A square bar that steadies a rat's head lies in a slot, with one long edge standing out of a sloping face, and this part clamps it there. Take the bar's axis as datum and measure square to the slope: the face lies 3.0 mm out and the bar's rounded edge 4.08 mm out. An M4 thread stands in the face 9.5 mm down the slope from the axis. The face is the floor of a channel 16.2 mm wide, with sides 3.5 mm high, and ends 22 mm down. A hand-turned screw pulls with about 375 N. The bar must be released and clamped many times a day, amid saline and ethanol; 400 parts are needed a year.

This is a strap clamp: one end stands on the slope, the other presses the bar's edge, and the screw pulls between them. It is milled from 303 flat bar, which stands ethanol and wiping but pits where saline dries on it. Before it is made, the steel must change to 316, at the same sizes; saline is still to be rinsed off.

The bar's edge is 1.08 mm higher than the slope, so a heel of that depth, 2 mm long, keeps the strap parallel to the face and the screw's head flat on it. The heel's middle is 18 mm from the bar and the screw 8.5 mm from the heel, so the bar gets 375 x 8.5 / 18 = 177 N.

The strap is 16 mm wide, so the channel's sides keep it from turning with the screw. It is 22 mm long and reaches 3 mm past the bar's edge. At the 4.5 mm hole, 177 N x 9.5 mm on a section 11.5 wide and 3 thick gives about 98 N/mm², well within the steel.

CAD program (FreeCAD, mm):

```python
"""Pressure plate. Its heel stands on the slope and its toe on the ear bar's edge.

The origin lies on that edge, 4.08 mm out from the bar's axis; y runs up the slope and z out of it.
"""

import math
import FreeCAD as App
import Part
from FreeCAD import Vector

CLEAR = {2: 2.4, 2.5: 2.9, 3: 3.4, 4: 4.5, 5: 5.5, 6: 6.6}
EAR_SIDE = 6.35
EAR_R = 1
SLOPE_FLOOR = 3
STRAP_W, STRAP_T, STRAP_FROM, STRAP_TO, STRAP_HEEL, STRAP_SCREW = 16, 3, -3, 19, 2, 9.5
STRAP_SEAT = (EAR_SIDE / 2 - EAR_R) * math.sqrt(2) + EAR_R


def block(x0, x1, y0, y1, z0, z1):
    return Part.makeBox(x1 - x0, y1 - y0, z1 - z0, Vector(x0, y0, z0))


strap = block(-STRAP_W / 2, STRAP_W / 2, -STRAP_TO, -STRAP_FROM, SLOPE_FLOOR - STRAP_SEAT, STRAP_T)
strap = strap.makeFillet(1.5, [e for e in strap.Edges if e.BoundBox.ZLength > 1])
strap = strap.cut(block(-STRAP_W, STRAP_W, STRAP_HEEL - STRAP_TO, 10, -STRAP_T, 0))
strap = strap.cut(Part.makeCylinder(CLEAR[4] / 2, STRAP_T, Vector(0, -STRAP_SCREW, 0)))

result = strap
Part.show(result)
```
